Probes in a test head stand in round guide holes and could turn in them, so this part must keep all 1,200 at one angle without gripping them. From the head's centre, the probes' axes lie at 0.5 mm pitch in two fields of 20 x 30 centred on (±10.3,0); each probe is 0.15 mm thick and 0.48 mm wide at its shoulders, reaching 0.30 mm to one side of its axis and 0.18 mm to the other, with the width turned −45° from x and the short side towards +x, −y. The part lies loose in a gap 0.35 mm high and 21 mm wide, which is 47 mm long, on two 1 mm dowels at (±21.4,0); whole probes are dropped through it at assembly, they are live, and the head reaches 85 °C; 100 a year.

The probes are live and only 0.5 mm apart, so the sheet has to insulate as well as locate. Polyimide film does both at 85 °C. At 0.125 mm thick it floats freely in the 0.35 mm gap.

Each probe gets a slot of 0.6 x 0.2 mm at −45°. That leaves 0.05 mm over the probe's thickness, enough for a whole probe with its shoulders to drop through, but too little for it to turn far. The probe is lopsided, so each slot's centre is shifted 0.06 mm from the axis towards the wider side.

The slots leave 0.15 mm strips between rows and 0.11 mm between their ends. A laser cuts these without pushing on the film. Slots and dowel holes are cut in one run, so they agree in position.

The sheet is 46 x 20 mm with 2 mm corners, 0.5 mm inside its space on every side. Its 1.05 mm holes sit loosely on the dowels.

The part in build123d (millimetres):

```python
"""Holder sheet."""

from math import cos, radians, sin
from build123d import *

def mirrored(*points):
    """The points and their images in both centre lines."""
    return sorted({(i * x, j * y) for x, y in points for i in (1, -1) for j in (1, -1)})


def polar(radius, angle):
    return radius * cos(radians(angle)), radius * sin(radians(angle))


PITCH, COLUMNS, ROWS = 0.5, 20, 30
SITES = mirrored((10.3, 0))
TIPS = [(x + (i - (COLUMNS - 1) / 2) * PITCH, y + (j - (ROWS - 1) / 2) * PITCH)
        for x, y in SITES for i in range(COLUMNS) for j in range(ROWS)]
BOW_ANGLE = -45
SHOULDER_W = 0.12
SHEET, SHEET_T, SHEET_HOLE = (46, 20, 2), 0.125, 1.05
SLOT = (0.6, 0.2)  # a whole probe drops straight through it, then stands upright and cannot turn
SLOT_X, SLOT_Y = polar(-SHOULDER_W / 2, BOW_ANGLE)
SLOTS = [(x + SLOT_X, y + SLOT_Y) for x, y in TIPS]
PLATE_PINS = mirrored((21.4, 0))


def at(points, z):
    return [Pos(x, y, z) for x, y in points]


def drilled(blank, holes):
    """The blank with through holes, given as (diameter, places)."""
    with BuildPart() as piece:
        add(blank)
        for d, places in holes:
            with Locations(places):
                Hole(d / 2)
    return piece.part


with BuildPart() as sheet:
    with BuildSketch():
        RectangleRounded(*SHEET)
    extrude(amount=SHEET_T)
slot = extrude(SlotOverall(*SLOT, BOW_ANGLE), 2 * SHEET_T, both=True)

result = drilled(sheet.part, [(SHEET_HOLE, PLATE_PINS)]) - [place * slot for place in at(SLOTS, 0)]
```
